- Turns a motor's torque into thrust inside an underwater nozzle: 17 kgf from 2.7 N·m at 2,800 rpm, with short peaks of 4 N·m.
- It drives both ways, and this one is right-handed.
- Datum: the hub's face on the motor's side, with z away from the motor.
- Shaft: 12 mm across up to z = 29, then an M8 thread from 31 to 44 for a washer and lock nut.
- Drive: a cross pin of 3 mm, 24 mm long, at z = 2.
- Nozzle: 131 mm across at its throat, around z = 0 to 28, opening to 137 mm at the exit.
- Sea water with sand and weed.
- 40 a year.

Twisted blades at 40 a year suit sintered PA12: no mould, and the opposite hand costs nothing extra.

The diameter is 128 mm, which leaves 1.5 mm to the throat. Thrust of 167 N through the exit needs water at about 3.3 m/s. A pitch of 120 mm at 47 turns a second would advance 5.6 m/s, so there is room for slip. The four blades have elliptical sections, alike at both edges, because the propeller also has to pull astern.

At the hub a blade is about 27 mm wide and 5.6 mm thick. Its share of 42 N, 28 mm further out, bends it to about 14 MPa.

The pin lies in a slot across the hub's face. At 2.7 N·m it presses the nylon with about 8 MPa. The bore's step stays 0.3 mm clear of the shaft's shoulder, so the nut clamps the hub against the pin and leaves no play along the shaft.

The part in CadQuery (millimetres):

```python
"""Right propeller. Here z counts from the back of the motor, so the hub's face on the motor's side lies at z = 186."""

import math
import cadquery as cq

STATOR = (39, 60, 80)
STATOR_Z = 50
STATOR_END = STATOR_Z + STATOR[2]
NOSE_END = STATOR_END + 42
HUB, HUB_Z = (34, 32), NOSE_END + 14
DRIVE_PIN_Z, SHAFT_STEP = (HUB_Z + z for z in (2, 29))
PROPELLER_D, PROPELLER_PITCH, BLADES = 128, 120, 4
BLADE_ROWS = [(12, 24, 6), (30, 36, 4.6), (46, 44, 3.4), (65, 48, 2.4)]               # radius, chord, thickness

hand = 1

middle = HUB_Z + HUB[1] / 2
sections = [
    cq.Workplane("YZ", origin=(r, 0, middle))
    .ellipse(chord / 2, thick / 2, rotation_angle=hand * math.degrees(math.atan(PROPELLER_PITCH / (math.tau * r))))
    .val()
    for r, chord, thick in BLADE_ROWS
]
blade = cq.Workplane(obj=cq.Solid.makeLoft(sections)).intersect(
    cq.Workplane("XY", origin=(0, 0, HUB_Z)).circle(PROPELLER_D / 2).extrude(HUB[1])
)

screw = (
    cq.Workplane("XY", origin=(0, 0, HUB_Z))
    .circle(HUB[0] / 2)
    .extrude(HUB[1])
    .faces("<Z").edges().fillet(1)
    .faces(">Z").edges().fillet(6)
    .faces(">Z").workplane(origin=(0, 0, 0)).hole(8.4)
    .faces("<Z").workplane(origin=(0, 0, 0)).hole(12.3, SHAFT_STEP + 0.3 - HUB_Z)
)
for k in range(BLADES):
    screw = screw.union(blade.rotate((0, 0, 0), (0, 0, 1), 360 * k / BLADES))

drive_slot = cq.Workplane("XY", origin=(0, 0, HUB_Z)).rect(25, 3.3).extrude(DRIVE_PIN_Z + 1.5 - HUB_Z)

result = screw.cut(drive_slot)
```
